A focuser's sliding quill, steel, 50 mm outside and 25 inside, needs an end piece that joins it to its drive.

Take the quill's end face as datum. The end has three M5 threads at 18.5 mm radius (60°, 180°, 300°). A brass lead nut comes from the outer side: its body is 10.2 across and reaches 10 mm below its 22 mm flange, which has two 3.4 mm holes at 8 mm radius (90°, 270°). A fixed 8 mm pin runs parallel to the axis, 33 mm off it at 0°, and must keep the quill from turning against 0.45 N m.

The hub that the quill slides in has a face 70 inside and 112 outside. This piece must land on it to end the inward travel, at up to 300 N. It moves inside a 92 mm bore. Ten a year, -20 to 40 °C.

One disc can do all three jobs: carry the nut, follow the pin and act as the stop. It is milled from 6061 flat bar, 10 mm thick, which matches the nut's body and gives the M3 threads full depth.

At 84 across it overlaps the hub's face by up to 7 mm, for the stop, and keeps 4 mm from the surrounding bore.

The pin runs in a slot, not a hole. Across, it is 8.04 wide, so the quill can turn by only 0.04 / 33, about 4 arcmin. Along the radius it is 2 mm longer, so a pin slightly out of place doesn't push the quill sideways against its guides. The pin's force is 0.45 / 0.033 = 14 N, which bare aluminium stands. Outside the slot 4 mm of wall remains.

The centre hole is 10.5, so the nut's body clears it and the two M3 screws hold the nut.

CAD program (CadQuery, mm):

```python
"""Quill cap."""

import cadquery as cq

QUILL_CAP = (84, 10)
GUIDE_PIN, GUIDE_PIN_R, GUIDE_PLAY = (8, 60), 33, 0.04
QUILL_CAP_SCREW_HOLE, QUILL_CAP_SCREW_R = 5.5, 18.5
NUT_SCREW, NUT_SCREW_R = 3, 8

d, thick = QUILL_CAP
slot_width = GUIDE_PIN[0] + GUIDE_PLAY

cap = (
    cq.Workplane("XY")
    .circle(d / 2)
    .circle(10.5 / 2)
    .extrude(thick)
    .faces(">Z")
    .workplane(origin=(0, 0, thick))
    .tag("top")
    .pushPoints([(GUIDE_PIN_R, 0)])
    .slot2D(2 + slot_width, slot_width)
    .cutThruAll()
    .workplaneFromTagged("top")
    .polarArray(QUILL_CAP_SCREW_R, 60, 360, 3)
    .hole(QUILL_CAP_SCREW_HOLE)
    .workplaneFromTagged("top")
    .pushPoints([(0, NUT_SCREW_R), (0, -NUT_SCREW_R)])
    .hole(NUT_SCREW)
)

result = cap
```
